Two folding blades of a heavy-lift drone are held between this part and a plate above it. Datum: centre of the underside, blades along x.

- Below, on the rotor: a centring head 29.95 mm across, 3 high; four M6 threads at (±16, ±12); two 4 mm pins at x = ±19.5, standing 5 high. Torque 46.4 N m.
- Pivots at x = ±52.5: a 14 mm sleeve with 0.4 mm end chamfers, clamped by an M8 screw from above.
- Blade roots: 44 mm round, 14 thick, with a 1 mm washer on each face and 0.2 mm play. The plate rests on this part and seats the sleeve from 2 to 6 mm above its own underside.
- Each blade pulls outward with 6.5 kN and bends its pivot upward with 62 N m and 370 N.
- Blades fold 110 degrees each way and need a stop.
- The propeller must be balanced on assembly. 800 a year, outdoors.

High load and low mass point to 7075-T6, milled and anodised.

A bar 10.5 mm thick and 42 wide lies under the roots. A centre block rises to 26.7 mm, which sets the 16.2 mm gap for root, washers and play. The block's ends carry angled lands that the blades' flanks meet at 110 degrees.

Each sleeve sits 2.5 mm deep. The plate sits further from the blade's mid-plane, so the hub takes 57% of the pull: 3.7 kN on 14 x 1.7 mm is 155 MPa. The M8 thread lies below the seat.

Pockets 6 mm deep lighten the bar. There its section modulus is about 250 mm3. If the bar alone took 62 N m, plus 10 from the lift, it would see 290 MPa; the alloy yields near 500.

A 30 mm recess centres the hub on the rotor. The pins drive it with 1.2 kN each, so the four M6 only clamp and carry the lift. Two threads in the underside at x = ±67 take balancing screws.

The part in build123d (millimetres):

```python
"""Hub."""

from math import radians, tan
from build123d import *

SHAFT_HEAD_D = 30
SHAFT_HEAD_H = 3
PIVOT_X, HUB_W, HUB_ENDS = 52.5, 42, 110
BAR_T, HUB_BLOCK_L = 10.5, 48
ROOT_T = 14
FRICTION_T = 1
ROOT_PLAY = 0.2
HUB_H = BAR_T + ROOT_T + 2 * FRICTION_T + ROOT_PLAY
HUB_SCREWS = (32, 24)  # four M6 on a 40 mm circle
HUB_SCREW_SEAT, HUB_CBORE, HUB_BORE = 9.5, 11, 24
DOWEL_X, DOWEL_D, DOWEL_L, DOWEL_DEPTH = 19.5, 4, 12, 7  # two drive the hub
ARM_POCKET, ARM_POCKET_X, ARM_POCKET_DEPTH = (17, 32), 33, 6
TRIM_X = 67
TRIM_D = 6
TRIM_TAP = 6.6
SLEEVE_D = 14
SLEEVE_IN_HUB = 2.5
SEAT_LEAD_IN = 0.4
FOLD, LAND_W = 110, 7  # the shank meets a land on the hub's block


def turned(outline):
    """A solid of revolution about z from (radius, z) corners, for the open BuildPart."""
    with BuildSketch(Plane.XZ, mode=Mode.PRIVATE) as half:
        Polygon(*outline, align=None)
    return Solid.revolve(half.sketch.face(), 360, Axis.Z)


def bore(at, way, d, depth):
    """A cutter for a hole from a point, along a direction."""
    return Solid.make_cylinder(d / 2, depth, Plane(origin=at, z_dir=way))


def tapped(at, way, d, pitch, depth):
    """A cutter for a blind thread, with the tap drill's run-on and point."""
    core, floor = (d - pitch) / 2, depth + 2 * pitch
    return Plane(origin=at, z_dir=way) * turned([(0, 0), (d / 2, 0), (d / 2, depth), (core, depth), (core, floor), (0, floor + core * tan(radians(20)))])


def recess(at, way, d, depth, lead_in):
    """A cutter for a flat-bottomed seat with a chamfered mouth."""
    return Plane(origin=at, z_dir=way) * turned([(0, 0), (d / 2 + lead_in, 0), (d / 2, lead_in), (d / 2, depth), (0, depth)])


def hub_outline():
    with BuildSketch(mode=Mode.PRIVATE) as outline:
        SlotCenterToCenter(HUB_ENDS, HUB_W)
    return outline.sketch


PIVOTS, DOWELS, TRIMS = ([(x, 0), (-x, 0)] for x in (PIVOT_X, DOWEL_X, TRIM_X))
HUB_HOLES = [(i * HUB_SCREWS[0] / 2, j * HUB_SCREWS[1] / 2) for i in (1, -1) for j in (1, -1)]


def arm_pockets():
    with BuildSketch(mode=Mode.PRIVATE) as pockets:
        with GridLocations(2 * ARM_POCKET_X, 0, 2, 1):
            RectangleRounded(*ARM_POCKET, 4.5)
    return pockets.sketch


def block_end(beyond=0):
    """The corners of the block's right end, with a land for each way that the blade folds; the lands may run on beyond its sides."""
    x, y = HUB_BLOCK_L / 2, HUB_W / 2 - LAND_W
    half = [(x, y), (x - (LAND_W + beyond) * tan(radians(FOLD - 90)), HUB_W / 2 + beyond)]
    return [(u, -v) for u, v in half[::-1]] + half


with BuildPart() as hub:
    extrude(hub_outline(), amount=BAR_T)
    with BuildSketch():
        Polygon(*block_end(), *[(-x, -y) for x, y in block_end()], align=None)
    extrude(amount=HUB_H)
    extrude(arm_pockets(), amount=ARM_POCKET_DEPTH, mode=Mode.SUBTRACT)
    add(recess((0, 0, 0), (0, 0, 1), SHAFT_HEAD_D, SHAFT_HEAD_H + 0.5, SEAT_LEAD_IN), mode=Mode.SUBTRACT)  # centres on the shaft's head
    add(bore((0, 0, 0), (0, 0, 1), HUB_BORE, HUB_H), mode=Mode.SUBTRACT)
    with Locations(*[(x, y, HUB_H) for x, y in HUB_HOLES]):
        CounterBoreHole(3.3, HUB_CBORE / 2, HUB_H - HUB_SCREW_SEAT)
    add([bore((x, y, 0), (0, 0, 1), DOWEL_D + 0.1, DOWEL_L - DOWEL_DEPTH + 1) for x, y in DOWELS], mode=Mode.SUBTRACT)
    for x, y in PIVOTS:
        add([bore((x, y, 0), (0, 0, 1), 8, BAR_T), recess((x, y, BAR_T), (0, 0, -1), SLEEVE_D, SLEEVE_IN_HUB, SEAT_LEAD_IN)], mode=Mode.SUBTRACT)
    add([tapped((x, y, 0), (0, 0, 1), TRIM_D, 1, TRIM_TAP) for x, y in TRIMS], mode=Mode.SUBTRACT)

result = hub.part
```
